Design the fixed post on which the saw's control arm swings by hand, above the cabinet roof.

Heights are from the top of a base plate. Four M10 screws come up through it on a 110 mm square, its sides along and across the machine, 11 mm proud, round a 50 mm cable hole. The arm's elbow rides at height 55 on a 2 mm washer, 80.5 by 104. Its two bronze bushes, bore 80.03, sit at 55 to 80 and 105 to 130.

At 92.5 a screw in the elbow points at the axis. Its 12 mm tip ends 34 mm from it. This tip must stop the swing at 113° and 233°, anticlockwise from the machine's front, and keep the arm from lifting off.

For arm and pendant, take a load of 45 kg at 960 mm. A 14 mm cable bundle passes inside. Dry, 15 to 30 °C, 30 a year.

The arm's moment is 45 × 9.81 × 0.96 = 424 N m. The bushes' middles are 50 mm apart, so each presses with about 8.5 kN. I turn the post from S235 bar in one piece: a foot of 200 by 12 mm tapped for the four M10, a neck of 105 whose shoulder at 53 carries the washer, and a journal of 79.94, which leaves 0.09 mm of play. The journal stays free of paint. A 50 mm bore continues the cable hole.

One notch does both jobs of the screw's tip. It is a flat cut across the journal, 13 mm high, so the tip slides round in it but cannot rise. A 12.5 mm hole drilled 60° to each side of its middle gives the tip a round seat to stop against.

Notch and holes open the bore there. About 11,000 mm³ of section modulus remains, and 8.5 kN × 25 mm = 213 N m makes 19 MPa.

The part in build123d (millimetres):

```python
"""Arm column, drawn with the middle of its notch toward +x. Once fitted, that points 173° anticlockwise from the machine's front."""

import math
from build123d import *

SIDES = {-1: "left", 1: "right"}
ROOF_Z = 1880
ARM_ANGLE = 53
ARM_TOP = 2117
ARM_RANGE = (-30, 90)
ARM_BASE, ARM_DISC, ARM_NECK = (155, 20), (200, 12), 105
ARM_SCREWS = 110  # square
ARM_JOURNAL = 80
ARM_BORE = 50
ARM_PLAY = 0.06
ARM_SEAT, ARM_STOP_Z, ARM_DOG, DOG_R, DOG_PLAY = 75, 37.5, (16, 25, 12, 8), 34, 0.5  # the dog screw and its point to ISO 4028, and how near that comes to the axis
ROOT_ELBOW = (160, 162)
SLIP_WASHER = 2
CUT = Mode.SUBTRACT
MIDDLE = [(0, 0)]


def at(origin, z=(0, 0, 1), x=(1, 0, 0)):
    return Plane(origin, x_dir=x, z_dir=z).location


def across(x, y=0, z=0):
    """Faces +x; its own x and y are the part's y and z."""
    return at((x, y, z), (1, 0, 0), (0, 1, 0))


def polar(r, angle):
    return r * math.cos(math.radians(angle)), r * math.sin(math.radians(angle))


def corners(wide, high=None):
    return [(u * wide / 2, v * (high or wide) / 2) for u in SIDES for v in SIDES]


def block(x, y, z, mode=Mode.ADD):
    """A box between two sizes on each axis; one number reaches as far to both sides."""
    spans = [sorted(v) if isinstance(v, tuple) else (-v, v) for v in (x, y, z)]
    with Locations(tuple((a + b) / 2 for a, b in spans)):
        Box(*(b - a for a, b in spans), mode=mode)


def rounds(points, d, z0, z1, place=Location(), mode=Mode.ADD):
    with Locations(*[place * Pos(u, v, (z0 + z1) / 2) for u, v in points]):
        Cylinder(d / 2, abs(z1 - z0), mode=mode)


def holes(points, d, z0, z1, place=Location()):
    rounds(points, d, z0, z1, place, CUT)


def drills(points, place, z0, *steps):
    """The shapes of stepped holes on one face or several. Each step is a diameter and the height at which it ends."""
    with BuildPart() as drill:
        for d, z1 in steps:
            rounds(MIDDLE, d, z0, z1)
    return [own * Pos(*point) * drill.part for own in (place if isinstance(place, list) else [place]) for point in points]


def stepped_holes(*sizes):
    add(drills(*sizes), mode=CUT)


def turned(*profile, mode=Mode.ADD):
    """Revolves an outline of (diameter, z) or (diameter, z, corner radius) about z."""
    revolve(Plane.XZ * outline([(d / 2, *rest) for d, *rest in profile]), Axis.Z, mode=mode)


def undercut(d, shoulder, way, deep=0.6):
    """The end of a ground journal that runs up (1) or down (-1) to a shoulder: DIN 509 E. In a bore, "deep" is negative."""
    return (d, shoulder - 2.5 * way), (d - deep, shoulder - 1.4 * way), (d - deep, shoulder, 0.6)


def radial(r, z, angle=90):
    """On a round piece, facing away from its axis."""
    return Rot(0, 0, angle) * across(r, 0, z)


def outline(points):
    """A sketch through (u, v) or (u, v, corner radius)."""
    flat = [p[:2] for p in points]
    if sum(a[0] * b[1] - a[1] * b[0] for a, b in zip(flat, flat[1:] + flat[:1])) < 0:
        flat.reverse()
    with BuildSketch() as sketch:
        Polygon(*flat, align=None)
        for u, v, r in (p for p in points if len(p) == 3):
            fillet(sketch.vertices().sort_by_distance((u, v, 0))[0], r)
    return sketch.sketch


NECK_HIGH = ARM_TOP - ROOT_ELBOW[1] - SLIP_WASHER - ROOF_Z - ARM_BASE[1]
ARM_SWING, NOTCH_Z, NOTCH_TURN = (ARM_RANGE[1] - ARM_RANGE[0]) / 2, NECK_HIGH + SLIP_WASHER + ARM_STOP_Z, ARM_ANGLE + 90 + sum(ARM_RANGE) / 2
NOTCH_WIDE, NOTCH_FLOOR = ARM_DOG[2] + 2 * DOG_PLAY, polar(DOG_R, ARM_SWING)[0] - DOG_PLAY
ARM_STOPS = [radial(ARM_JOURNAL / 2, NOTCH_Z, side * ARM_SWING) for side in SIDES]

(disc, thick), journal = ARM_DISC, ARM_JOURNAL - ARM_PLAY
top = NECK_HIGH + SLIP_WASHER + ARM_SEAT - 1
with BuildPart() as column:
    turned((ARM_BORE, 1), (ARM_BORE + 2, 0), (disc, 0), (disc, thick - 0.5), (disc - 1, thick), (ARM_NECK, thick, 2), (ARM_NECK, NECK_HIGH), *undercut(journal, NECK_HIGH, -1)[::-1],
           (journal, top - 2), (ARM_JOURNAL - 2, top), (ARM_BORE + 2, top), (ARM_BORE, top - 1))
    block((NOTCH_FLOOR, ARM_JOURNAL), ARM_JOURNAL, (NOTCH_Z - NOTCH_WIDE / 2, NOTCH_Z + NOTCH_WIDE / 2), CUT)
    stepped_holes(MIDDLE, ARM_STOPS, 0, (ARM_DOG[2] + DOG_PLAY, -ARM_JOURNAL / 4))
    holes(corners(ARM_SCREWS), 10, 0, thick, Rot(0, 0, -NOTCH_TURN))

result = column.part
```
